Closes the back of a fighting robot so that pupils can't reach the battery, and carries the main switch. Measured from the wall's centre, seen from inside, x right and y up, in mm:

- Side walls: inner faces at x = ±30.75, each with a slot 18 × 2.7 centred on y = 0.
- Plates above and below at y = ±15.
- Rocker switch: centred on (0, -2.5), body cut-out 13.5 × 8.5, snap wedges at its two ends made for panels of 0.8 to 2 mm. Panels over 1.5 need 0.2 more length.
- USB-C socket behind the wall at (9, 9.3); the plug's grip is 12 × 6.4.
- Lamps to be seen at (-7, 7) and (18.5, 7).
- Rubber bumpers on the bottom plate at x = ±17.15, 10 wide and 5 high, reach under the wall.
- Loads: fingers on the switch and the charging plug.
- Need: 5,000 a year.

The switch and the wall disagree on thickness. The wall should be the same 2.5 mm plywood as its slots suit, but the wedges hold panels of 2 mm at most. I laser-cut the wall from 2.5 mm and engrave the inner face 0.6 mm deep at the wedges, over a band 4.5 mm high. That leaves 1.9 mm there and full thickness elsewhere. The cut-out becomes 13.7 × 8.5 mm.

A tab 18.08 mm long on each side presses into the side walls, so the wall is trapped between them without screws.

The charging notch is open at the top, 14 × 10 mm, which gives the plug's grip 1 mm on each side. The lamps get 3 mm holes; the one beside the notch leaves a web of only 1 mm, the most fragile spot. Two bottom notches of 10.5 × 5.5 mm clear the bumpers.

The part in build123d (millimetres):

```python
"""Rear wall. Shuts the cell in, carries the switch and leaves the charging socket and the lamps free."""

from build123d import *

PLY = 2.5  # basswood model plywood, 2.4 to 2.6
GRIP = 0.08  # a pressed tab is so much longer than its slot
LEAD_IN = 0.5  # chamfer on tabs and at the mouths of slots
SHAFT_L = 36.8
TYRE_D = 65
AXLE_Z = TYRE_D / 2
PLATE_GAP = 30
WALL_X = 32  # middle of a motor wall
WALL_INSIDE = WALL_X - PLY / 2
REAR_TAB = 18
PORT_NOTCH = (14, 10)  # clears the 12 x 6.4 grip of a USB-C plug
LAMP_HOLE_D = 3
LAMP_Z = 39.5
BLADE_X = SHAFT_L / 2 - PLY  # inner face of one of the robot's two axe blades, which land on the bumpers
BUMPER = (10, 8.4, 5)  # base, top, height
BUMPER_X = BLADE_X + PLY / 2
BOARD_L = 54
USB = (8.94, 6.8, 3.16)  # USB-C receptacle: wide, long, high
USB_AT = (-9, (BOARD_L - USB[1]) / 2)  # on the board, its mouth at the rear edge
LAMPS = {"power": (7, 24), "charge": (-18.5, 24)}  # on the board
SWITCH_Z = 30  # above the floor, as are AXLE_Z and LAMP_Z
ROCKER_SWITCH_CUT_L = 13.5  # cut-out length
ROCKER_SWITCH_CUT_W = 8.5  # cut-out width
SWITCH_CUT = (ROCKER_SWITCH_CUT_L + 0.2, ROCKER_SWITCH_CUT_W)  # 0.2 longer, as in any panel over 1.5
SWITCH_PANEL = 1.9  # the wall is thinned to this at the switch's wedges
SWITCH_REBATE = (1.5, 4.5)


def tab(length, height, lead_in=LEAD_IN):
    """A tab that stands on the origin along +y, oversize, with a lead-in at its end."""
    half = (length + GRIP) / 2
    with BuildSketch() as sketch:
        Polygon((-half, 0), (half, 0), (half, height - lead_in), (half - LEAD_IN, height), (LEAD_IN - half, height), (-half, height - lead_in), align=None)
    return sketch.sketch


switch = (0, SWITCH_Z - AXLE_Z)
with BuildPart() as wall:
    with BuildSketch():
        Rectangle(2 * WALL_INSIDE, PLATE_GAP)
        with PolarLocations(WALL_INSIDE, 2):
            add(tab(REAR_TAB, PLY), rotation=-90)
        with Locations((-USB_AT[0], PLATE_GAP / 2)):
            Rectangle(*PORT_NOTCH, align=(Align.CENTER, Align.MAX), mode=Mode.SUBTRACT)
        with Locations(*[(-x, LAMP_Z - AXLE_Z) for x, _ in LAMPS.values()]):
            Circle(LAMP_HOLE_D / 2, mode=Mode.SUBTRACT)
        with Locations((0, -PLATE_GAP / 2)), GridLocations(2 * BUMPER_X, 0, 2, 1):  # the bumpers reach in under the wall
            Rectangle(BUMPER[0] + 0.5, BUMPER[2] + 0.5, align=(Align.CENTER, Align.MIN), mode=Mode.SUBTRACT)
        with Locations(switch):  # cut-out for a 15 x 10.5 rocker switch
            Rectangle(*SWITCH_CUT, mode=Mode.SUBTRACT)
    extrude(amount=PLY)
    with BuildSketch(Plane.XY.offset(PLY)):
        with Locations(switch):
            Rectangle(SWITCH_CUT[0] + 2 * SWITCH_REBATE[0], SWITCH_REBATE[1])
    extrude(amount=SWITCH_PANEL - PLY, mode=Mode.SUBTRACT)

result = wall.part
```
